The lower arm of a robot for 75 kg payload swings from 68° back to 75° forward, between rubber buffers, and carries the elbow. Datum: the shoulder axis and the robot's middle plane.

- Right: a reducer output 245 mm across, face 92 mm out, with twelve M16 threads on a 195 circle. On that circle it also has a 10 mm dowel hole, 15° behind the arm's line, and 76 mm from the axis an 8 mm outlet for old grease, 45° below the front.
- Left: a bearing stub with a 40 mm spigot and six M10 screws on a 68 circle, seated 20 mm out. A crank hub, 292 across, turns round it from 24 mm outward.
- Elbow axis, 925 mm up: a housing 240 mm wide hangs between two 70 mm pins. Their flanges, 144 across with six M10 on a 112 circle, seat 178 mm out.
- The housing's tail folds down behind the arm. A link 48 mm wide joins it to the crank, in the middle plane.
- The elbow turns from 70° up to 65° down, counted from square to the arm. Just beyond, the tail and the crank each meet a rubber buffer, 44 mm across with an M10 stud, that the arm carries.
- A 26 mm cable bundle must get from shoulder to elbow, guarded.
- Peak loads: 7.8 kN m about the shoulder, as much sideways, and 43 kN lengthwise.
- 300 a year.

Sideways load and a guarded cable path both call for a hollow body, so the arm is a cored sand casting in ductile iron with walls of about 14 mm. It is bored from both sides.

- **Hub:** a 42 mm web bolts to the reducer from inside. At peak, each M16 must hold 7.8/(12 × 0.0975) = 6.7 kN by friction, which a class 12.9 screw does.
- **Nose:** 140 mm across, it rises from the web to the stub's seat. The M16 heads fit in the ring-shaped pocket round it.
- **Left flank:** cut away low down, where the crank swings.
- **Fork:** two prongs 54 mm thick leave a 248 mm gap, 4 mm clear of the housing on each side. The gap runs out down the back to take the folded tail.
- **Cable windows:** 64 x 140 mm at the rear near the shoulder, and 100 x 160 mm in the fork's floor.
- **Stops:** cast blocks near the hub meet the turret's rubber buffers.

CAD program (build123d, mm):

```python
"""Lower arm."""

import math
from bisect import bisect
from functools import cache
from itertools import accumulate
from typing import NamedTuple
from build123d import *

XP = (1, 0, 0)
XN = (-1, 0, 0)
YP = (0, 1, 0)
YN = (0, -1, 0)
ZP = (0, 0, 1)
SIDES = (-1, 1)  # right, left
ARM_LENGTH = 925
STOCK = 3
DRAFT = 1.2
LEAD = 1
DOWEL_D, DOWEL_HALF = 10, 10  # the dowels that clock the joints: spring pins, which give where two holes are not quite in line
PITCH = {4: 0.7, 5: 0.8, 6: 1, 8: 1.25, 10: 1.5, 12: 1.75, 16: 2, 20: 2.5, 24: 3}
FINE = {8: 1, 10: 1, 16: 1.5}  # of DIN 71412 nipples and DIN 906 plugs
CLEAR = {4: 4.5, 5: 5.5, 6: 6.6, 8: 9, 10: 11, 12: 13.5, 16: 17.5, 20: 22}
SINK = {4: 8, 5: 10, 6: 11, 8: 15, 10: 18, 12: 20, 16: 26, 20: 33}  # DIN 974 counterbores
CLAMP_TAB = 3


class Reducer(NamedTuple):
    """A bought cycloidal reducer, measured from its output face."""
    case: float
    case_span: tuple
    flange: float
    flange_span: tuple
    case_bolts: tuple  # circle, count, thread
    carrier: float
    length: float
    hollow: float
    out_bolts: tuple  # circle, count, thread, first angle
    head_seat: float
    ratio: float
    pin: float  # the angle of the dowel on that circle
    drain: tuple = ()  # radius and angle of the way by which old grease leaves through the carrier

    def screws(self, face, z=0):
        circle, count, _, start = self.out_bolts
        return [point(face, at) for at in ring((0, 0, z), ZP, circle, count, start)]

    def dowel(self, face):
        return [point(face, (*polar(self.out_bolts[0] / 2, self.pin), 0))]

    def outlet(self, face):
        return [point(face, (*polar(*self.drain), 0))]


J2_UNIT = Reducer(284, (36, 105), 325, (68, 93), (304, 16, 12), 245, 108, 58, (195, 12, 16, 0), 88, 185, 105, (76, -45))
PORT_D = 8


def polar(r, angle):
    return r * math.cos(math.radians(angle)), r * math.sin(math.radians(angle))


def along(at, way, by):
    return tuple(a + w * by for a, w in zip(at, way))


def on(at, way):
    """The place at a point whose z points along way."""
    z, x = Vector(way).normalized(), Vector(YP if way[0] else XP)
    return Plane(at, x_dir=x - z * x.dot(z), z_dir=z).location


def point(frame, at=(0, 0, 0)):
    return [round(v, 3) for v in (frame * Pos(at)).position]


def heading(frame, way):
    return [round(v, 6) for v in ((frame * Pos(way)).position - frame.position).normalized()]


def spread(centre, way, offsets):
    """Points on the face through centre that looks along way."""
    u, v = (axis for axis, w in zip((XP, YP, ZP), way) if not w)
    return [along(along(centre, u, a), v, b) for a, b in offsets]


def ring(centre, way, circle, count, start=0):
    return spread(centre, way, [polar(circle / 2, start + 360 * k / count) for k in range(count)])


def oblong(u0, u1, v0, v1, r):
    return [(u0, v0, r), (u1, v0, r), (u1, v1, r), (u0, v1, r)]


class Seat(NamedTuple):
    """A bore or round spot face. at: the middle of its floor; cored: what is open before; boss: what stays standing."""
    at: tuple
    way: tuple
    d: float
    depth: float
    cored: float = 0
    boss: float = 0
    lead: float = 0


class Land(NamedTuple):
    """A flat that is faced off over size."""
    at: tuple
    way: tuple
    size: tuple
    depth: float = STOCK + 1
    corner: float = 0


class Holes(NamedTuple):
    """Drilled holes. at: their mouths; sink, recess: a counterbore's depth and diameter; run: how deep a port is drilled; coned: the counterbore ends in the drill's point."""
    at: list
    way: tuple
    d: float
    depth: float
    kind: str = "plain"
    through: bool = False
    sink: float = 0
    recess: float = 0
    fine: bool = False
    run: float = 0
    coned: bool = False

    @property
    def pitch(self):
        return (FINE if self.fine else PITCH)[self.d]

    @property
    def core(self):
        return self.d - self.pitch if self.fine else core_size(self.d)

    def seats(self):
        return [on(along(p, self.way, -self.sink), self.way) for p in self.at]


def tapped(at, way, thread, depth, through=False):
    return Holes(at, way, thread, depth, "tap", through)


def passing(at, way, thread, depth, sink=0):
    return Holes(at, way, CLEAR[thread], depth, "plain", True, sink, SINK[thread])


def reamed(at, way, d, depth, through=False):
    return Holes(at, way, d, depth, "ream", through)


def spot_faced(at, way, d, depth):
    return Holes(at, way, d, depth, "spot")


def dowelled(at, way, pressed=True):
    """The hole into which a dowel is pressed, or the deeper one that slips over it."""
    return reamed(at, way, DOWEL_D, DOWEL_HALF + (0 if pressed else 1))


def port(at, way, thread, depth, run=0):
    """The hole of a grease nipple or a screw plug: tapped right through, or to depth and drilled on."""
    return Holes(at, way, thread, depth, "tap", not run, fine=True, run=run)


def drain(unit, face, below, rim, thread):
    """The way from a carrier's drain, through the piece that it is screwed to and out to a plug in the rim."""
    r, angle = unit.drain
    mouth, outward = point(face, (*polar(rim, angle), -below)), heading(face, (*polar(1, angle), 0))
    return Holes(unit.outlet(face), tuple(heading(face, ZP)), PORT_D, below), port([mouth], tuple(outward), thread, 14, rim - r + PORT_D / 2 + 2)


class Clamp(NamedTuple):
    """A DIN 3016 clamp for a bundle of cables, d across. at: the mouth of its screw's hole; side: where its loop lies."""
    d: float
    thread: int
    at: tuple
    way: tuple
    side: tuple

    @property
    def place(self):
        return Plane(self.at, x_dir=self.side, z_dir=self.way).location

    @property
    def loop(self):
        return self.d / 2 + 1.6 * self.thread, 0, self.d / 2 + CLAMP_TAB

    @property
    def hole(self):
        return tapped([self.at], self.way, self.thread, 2 * self.thread)


def drill_point(d):
    return d / 2 / math.tan(math.radians(59))


def core_size(thread):
    return round(thread - PITCH[thread] + 0.001, 1) if thread != 12 else 10.2


def machine(features):
    """Cuts the features from the part that is being built."""
    for f in features:
        if isinstance(f, Seat):
            r, b = f.d / 2, f.boss / 2
            mouth = [(r, f.depth - f.lead), (r + f.lead, f.depth)] if f.lead else [(r, f.depth)]
            cutter = spun([(b, 0), (r, 0), *mouth, (b, f.depth)])
            with Locations(on(f.at, f.way)):
                add(cutter, mode=Mode.SUBTRACT)
        elif isinstance(f, Land):
            u, v = (side / 2 for side in f.size)
            extrude(on(f.at, f.way) * figure(oblong(-u, u, -v, v, f.corner)), f.depth, dir=f.way, mode=Mode.SUBTRACT)
        else:
            r, steps = f.d / 2, [(0, 0)]
            if f.sink:
                steps += [(f.recess / 2, 0), (f.recess / 2, -f.sink)]
            steps += [(r, -f.sink - (drill_point(f.recess - f.d) if f.coned else 0)), (r, -f.depth)]
            if f.kind == "tap" and not f.through:
                steps += [(f.core / 2, -f.depth), (f.core / 2, -(f.run or f.depth + 2 * f.pitch))]
            cutter = spun([*steps, (0, steps[-1][1] - (drill_point(f.core) if f.run else 0))])
            with Locations(*(on(p, f.way) for p in f.at)):
                add(cutter, mode=Mode.SUBTRACT)


def counterclockwise(points):
    return list(points) if sum(a[0] * b[1] - a[1] * b[0] for a, b in zip(points, [*points[1:], points[0]])) > 0 else list(points)[::-1]


def figure(points):
    """A face through corners (u, v) or (u, v, radius)."""
    points = counterclockwise(points)
    spots, arcs = [Vector(p[0], p[1]) for p in points], []
    for k, p in enumerate(spots):
        a, b = (spots[k - 1] - p).normalized(), (spots[(k + 1) % len(spots)] - p).normalized()
        r, half = points[k][2] if len(points[k]) > 2 else 0, math.radians(a.get_angle(b)) / 2
        arcs.append((p + a * (r / math.tan(half)), p + (a + b).normalized() * (r / math.sin(half) - r), p + b * (r / math.tan(half))) if r else (p, None, p))
    edges = []
    for (first, mid, last), (following, _, _) in zip(arcs, arcs[1:] + arcs[:1]):
        if mid is not None:
            edges.append(Edge.make_three_point_arc(first, mid, last))
        if (following - last).length > 1e-6:
            edges.append(Edge.make_line(last, following))
    return Face(Wire(edges))


def inset(points, by):
    """The same outline, drawn further in."""
    points, out = counterclockwise(points), []
    for k, p in enumerate(points):
        here = Vector(p[0], p[1])
        a, b = (here - Vector(points[k - 1][:2])).normalized(), (Vector(points[(k + 1) % len(points)][:2]) - here).normalized()
        moved = here + Vector(-a.Y - b.Y, a.X + b.X) * (by / (1 + a.dot(b)))
        out.append((moved.X, moved.Y, max(p[2] - math.copysign(by, a.cross(b).Z), 3) if len(p) > 2 else 0))
    return out


def spun(profile, at=(0, 0, 0), way=ZP):
    """A body of revolution from (radius, height) corners."""
    with BuildPart() as body:
        revolve(Plane.XZ * figure(profile), Axis.Z)
    return on(at, way) * body.part


def prism(outline, z0, z1, edge=0, draft=DRAFT):
    """An outline drawn at z0 and pulled to z1, with draft and a rounded far edge."""
    with BuildPart() as body:
        extrude(figure(outline), abs(z1 - z0), taper=draft)
        if edge:
            fillet(body.faces().sort_by(Axis.Z)[-1].edges(), edge)
    return Pos(0, 0, z0) * (body.part if z1 > z0 else body.part.mirror(Plane.XY))


def web(outline, y0, y1, edge=0, draft=DRAFT):
    """The same for an outline in x and z, pulled along y."""
    return Rot(90, 0, 0) * prism(outline, -y0, -y1, edge, draft)


def post(outline, x0, x1, edge=0, draft=DRAFT):
    """The same for an outline in y and z, pulled along x."""
    return on((0, 0, 0), XP) * prism(outline, x0, x1, edge, draft)


def boss(at, way, d, height, edge=0):
    """A round boss with draft, d across at its top."""
    return spun([(0, 0), (d / 2 + height * math.tan(math.radians(DRAFT)), 0), (d / 2, height, edge), (0, height)], at, way)


def rod(at, way, d, length):
    return Solid.make_cylinder(d / 2, length, Plane(at, z_dir=way))


def block(x0, x1, y0, y1, z0, z1):
    return Solid.make_box(x1 - x0, y1 - y0, z1 - z0, Plane((x0, y0, z0)))


def section(x, y0, y1, z0, z1, n, mid):
    """A smooth outline across x, widest at the parting mid. n: 2 an ellipse, 6 nearly square; (above, below)."""
    y, half, edges = (y0 + y1) / 2, (y1 - y0) / 2, []
    for high, power in zip((z1 - mid, z0 - mid), n):
        lean = math.tan(math.radians(1.6)) * abs(high)
        turns = [k * math.pi / 400 for k in range(401)]
        rise = [abs(math.sin(t)) ** (2 / power) if 0 < k < 400 else 0 for k, t in enumerate(turns)]
        fine = [Vector(x, y + (half - lean * r) * math.copysign(abs(math.cos(t)) ** (2 / power), math.cos(t)), mid + high * r) for t, r in zip(turns, rise)]
        run = [0, *accumulate((b - a).length for a, b in zip(fine, fine[1:]))]
        spots = [(bisect(run, s := run[-1] * k / 24) - 1, s) for k in range(1, 24)]
        points = [fine[0], *(fine[i] + (fine[i + 1] - fine[i]) * ((s - run[i]) / (run[i + 1] - run[i])) for i, s in spots), fine[-1]]
        ways = [Vector(0, -lean, way * high).normalized() * (run[-1] / 24) for way in (1, -1)]
        edges.append(Edge.make_spline(points, ways, parameters=list(range(25)), scale=False))
    return Wire(edges)


def even(rows, count):
    """Rows at even steps, on curves that pass through the given ones and never overshoot them."""
    steps = [b[0] - a[0] for a, b in zip(rows, rows[1:])]
    rates = [[(v - u) / h for u, v in zip(a, b)] for a, b, h in zip(rows, rows[1:], steps)]
    slopes = [rates[0], *([2 * p * q / (p + q) if p * q > 0 else 0 for p, q in zip(a, b)] for a, b in zip(rates, rates[1:])), rates[-1]]
    out = []
    for i in range(count):
        s, k = i * sum(steps) / (count - 1), 0
        while k < len(steps) - 1 and s > steps[k]:
            s, k = s - steps[k], k + 1
        t, h = s / steps[k], steps[k]
        out.append([(1 + 2 * t) * (1 - t) ** 2 * a + t * (1 - t) ** 2 * h * p + t * t * (3 - 2 * t) * b + t * t * (t - 1) * h * q for a, b, p, q in zip(rows[k], rows[k + 1], slopes[k], slopes[k + 1])])
    return out


def flowing(rows, plane, mid, wall=0, count=16):
    """A smooth body through rows (place, across from, to, along the pull from, to, n above, n below), or the room inside its wall."""
    return Solid.make_loft([plane * section(x, a + wall, b - wall, c + wall, d - wall, (n, m), mid) for x, a, b, c, d, n, m in even(rows, count)])


def blend(body, shape, radius, mode=Mode.ADD):
    """Adds a shape to the body that is being built, or cuts it away, and fillets the seam."""
    add(shape, mode=mode)
    fillet(body.edges(Select.NEW), radius)


REDUCER_Y = 92
ARM_PLANE, ARM_PARTING, ARM_WALL = Plane((0, 0, 0), x_dir=ZP, z_dir=YP), -70, 14
ARM_ROWS = [  # along the arm, rear, front, right, left, fullness on the left and right
    (20, -105, 136, -122, -20, 6, 6),
    (110, -92, 165, -123, 50, 7, 6),
    (200, -74, 178, -124, 108, 8, 6),
    (300, -66, 186, -128, 126, 9, 6),
    (420, -60, 188, -142, 142, 9, 6),
    (600, -36, 178, -164, 164, 9, 6),
    (720, -26, 156, -173, 173, 9, 6),
    (830, -56, 122, -176, 176, 9, 6),
    (925, -80, 84, -176, 176, 9, 6),
]
HUB_R, HUB_OUT, HUB_IN, ARM_WEB_Y, PRONG_IN, PRONG_OUT, PRONG_R = 146, 125, 28, -50, 124, 178, 88  # the link passes between the two hubs
STOP_BLOCK = [(150, 190), (200, 196, 6), (226, 206, 6), (226, 262, 6), (170, 300)]
BACK_BLOCK = [(-76, 100), (-91, 120, 8), (-112, 175, 8), (-60, 192)]  # meets its buffer at 69 degrees
CRANK_PAD = Pos(-38, 22, 314) * Rot(0, -119, 0)  # for the buffer that the crank meets with the elbow 66 degrees down from square to the arm
CRANK_BUFFER = CRANK_PAD * Rot(-DRAFT, 0, 0) * Pos(0, 48, 0)
BUFFER, STRETCH_STOP, STRIKER = (44, 20, 10, 16), -71, (-500, -92, -66)  # diameter, height, thread, stud; with the elbow at this angle from square to the arm (minus is up), a pad under its tail meets a buffer behind the arm
STRETCH_PAD = Pos(0, 0, ARM_LENGTH) * Rot(0, STRETCH_STOP, 0) * Pos(STRIKER[0], ARM_PARTING, STRIKER[2] - BUFFER[1])
STRETCH_BUFFER = STRETCH_PAD * Rot(DRAFT, 0, 0) * Pos(0, STRIKER[1] - ARM_PARTING, 0)
J2_OUTPUT = on((0, -REDUCER_Y, 0), YN)
J2_DRAIN = drain(J2_UNIT, J2_OUTPUT, 12, HUB_R, 10)
ELBOW_PIN_D, ELBOW_CAP_D, ELBOW_CAP_BOLTS = 70, 144, (112, 6)
ARM_NOSE_D, ARM_NOSE_CORE, ARM_NOSE_Y, ARM_NOSE_WALL, STUB_PILOT, STUB_BOLTS = 140, 100, 20, 26, (40, 8), (68, 6)
ARM_SCREWS = passing(J2_UNIT.screws(J2_OUTPUT, -REDUCER_Y - ARM_WEB_Y), YP, 16, REDUCER_Y + ARM_WEB_Y)
ARM_TOOLING = [Holes([(70, s * PRONG_OUT, 846)], (0, s, 0), 8.5, 70, through=True) for s in SIDES]  # for the screws that hold it on the mill
HUB_PAD, HUB_PAD_R = Rot(0, 25, 0), HUB_R + 4  # for a cable clamp
PAD_FACE = HUB_PAD * Pos(-HUB_PAD_R, ARM_PARTING, 0) * Rot(0, 0, -DRAFT)
HUB_CLAMP = Clamp(26, 8, point(PAD_FACE, (0, 25, 0)), heading(PAD_FACE, XN), heading(PAD_FACE, YN))
ARM_BUFFER_HOLES = [tapped([point(CRANK_BUFFER)], heading(CRANK_BUFFER, ZP), 10, 25, True), tapped([point(STRETCH_BUFFER)], heading(STRETCH_BUFFER, ZP), 10, 20)]
ARM_CUTS = [
    Seat((0, -REDUCER_Y, 0), YN, J2_UNIT.carrier, HUB_OUT - REDUCER_Y, cored=ARM_NOSE_CORE, lead=LEAD),
    spot_faced([along(at, YP, STOCK) for at in ARM_SCREWS.at], YP, SINK[16], STOCK),
    Seat((0, ARM_NOSE_Y, 0), YP, ARM_NOSE_D + 10, STOCK + 1, cored=STUB_PILOT[0] - 8),
    Seat((0, ARM_NOSE_Y - ARM_NOSE_WALL - 1, 0), YP, STUB_PILOT[0], ARM_NOSE_WALL + 1, cored=STUB_PILOT[0] - 8, lead=LEAD),
    tapped(ring((0, ARM_NOSE_Y, 0), YP, *STUB_BOLTS), YP, 10, ARM_NOSE_WALL, True),
    ARM_SCREWS,
    dowelled(J2_UNIT.dowel(J2_OUTPUT), YN),
    *J2_DRAIN,
    *(cut for s in SIDES for cut in (
        Seat((0, s * PRONG_OUT, ARM_LENGTH), (0, s, 0), ELBOW_CAP_D + 12, STOCK + 1, cored=ELBOW_PIN_D - 8),
        Seat((0, s * (PRONG_IN - 1), ARM_LENGTH), (0, s, 0), ELBOW_PIN_D, PRONG_OUT - PRONG_IN + 1, cored=ELBOW_PIN_D - 8, lead=LEAD),
        tapped(ring((0, s * PRONG_OUT, ARM_LENGTH), (0, s, 0), *ELBOW_CAP_BOLTS), (0, s, 0), 10, 22),
    )),
]


def crank_clearance(more=0):
    """What the crank's hub and neck sweep on the left of the arm."""
    with BuildPart() as body:
        add(boss((0, 200, 0), YN, 2 * (HUB_R + 6 + more), 200 + HUB_IN + more))
        add(web([(70 + more, 40), (66 + more, 140 + more), (-90 + more, 430 + more), (-200, 430 + more), (-200, 40)], 200, 22 - more))
    return body.part


def fork_gap(more=0):
    """The notch between the prongs: round in front, and running out down the back, where the elbow's tail comes to lie."""
    half = PRONG_IN + more
    with BuildPart() as body:
        add(post([(-half, 772 - more, 56), (half, 772 - more, 56), (half, 1060), (-half, 1060)], 0, 260, draft=0))
        add(web(inset([(60, 1060), (60, 800), (24, 768, 60), (-8, 718, 60), (-14, 585, 100), (-58, 466), (-160, 466), (-160, 1060)], -more), -half, half, draft=0))
    return body.part


@cache
def arm_outer():
    with BuildPart() as body:
        add(flowing(ARM_ROWS, ARM_PLANE, ARM_PARTING))
        blend(body, crank_clearance(), 8, Mode.SUBTRACT)
        blend(body, spun([(0, -HUB_OUT), (HUB_R - 1.5, -HUB_OUT, 4), (HUB_R, ARM_PARTING), (HUB_R - 1.5, -HUB_IN + 0.5, 4), (0, -HUB_IN + 0.5)], way=YP), 4)
        blend(body, spun([(0, -PRONG_OUT - STOCK), (ELBOW_CAP_D / 2 + 2, -PRONG_OUT - STOCK), (PRONG_R - 3, -PRONG_OUT + 4, 6), (PRONG_R, ARM_PARTING), (PRONG_R - 5, PRONG_OUT - 4, 6), (ELBOW_CAP_D / 2 + 2, PRONG_OUT + STOCK), (0, PRONG_OUT + STOCK)], (0, 0, ARM_LENGTH), YP), 14)
        add(web(STOP_BLOCK, ARM_PARTING, 20, 10, 6))
        add([web(BACK_BLOCK, ARM_PARTING, y, 4) for y in (-122, -60)])
        add(CRANK_PAD * web(oblong(-25, 25, -14, 0, 2), 0, 74))
        add([STRETCH_PAD * web(oblong(-25, 25, -36, 0, 2), 0, y, 2) for y in (-48, 6)])
        add(spun([(0, ARM_WEB_Y + STOCK), (116.5, ARM_WEB_Y + STOCK, 3), (118, 0), (0, 0)], way=YP), mode=Mode.SUBTRACT)
        blend(body, boss((0, ARM_WEB_Y, 0), YP, ARM_NOSE_D, ARM_NOSE_Y + STOCK - ARM_WEB_Y), 8)
        add(HUB_PAD * web(oblong(-HUB_PAD_R, 20 - HUB_PAD_R, -14, 14, 3), ARM_PARTING, -30))
    return body.part


@cache
def arm_room():
    """The hollow with its two cable windows, the fork's gap, and the cored seats."""
    with BuildPart() as body:
        add(flowing(ARM_ROWS[1:-1], ARM_PLANE, ARM_PARTING, ARM_WALL, 12))
        add(crank_clearance(ARM_WALL), mode=Mode.SUBTRACT)
        add(rod((0, -200, 0), YP, 2 * HUB_R + 10, 400), mode=Mode.SUBTRACT)
        add(fork_gap(ARM_WALL), mode=Mode.SUBTRACT)
        add(block(-200, 300, -200, 200, 775, 900), mode=Mode.SUBTRACT)
        add(fork_gap())
        add(prism(oblong(10, 110, -80, 80, 25), 690, 830, draft=0))
        add(post(oblong(-92, -28, 195, 335, 25), 20, -130, draft=0))
        add(spun([(0, -170), (J2_UNIT.carrier / 2 - STOCK, -170), (J2_UNIT.carrier / 2 - STOCK, -REDUCER_Y - STOCK), (ARM_NOSE_CORE / 2, -REDUCER_Y - STOCK), (ARM_NOSE_CORE / 2, ARM_NOSE_Y - ARM_NOSE_WALL, 8), (0, ARM_NOSE_Y - ARM_NOSE_WALL)], way=YP))
        add(rod((0, -40, 0), YP, STUB_PILOT[0] - 8, 100))
        add(rod((0, -220, ARM_LENGTH), YP, ELBOW_PIN_D - 8, 440))
    return body.part


outer = arm_outer()
room = arm_room()
features = [*ARM_CUTS, *ARM_TOOLING, HUB_CLAMP.hole, *ARM_BUFFER_HOLES]

with BuildPart() as piece:
    add(outer)
    if room:
        add(room, mode=Mode.SUBTRACT)
    machine(features)

result = piece.part
```
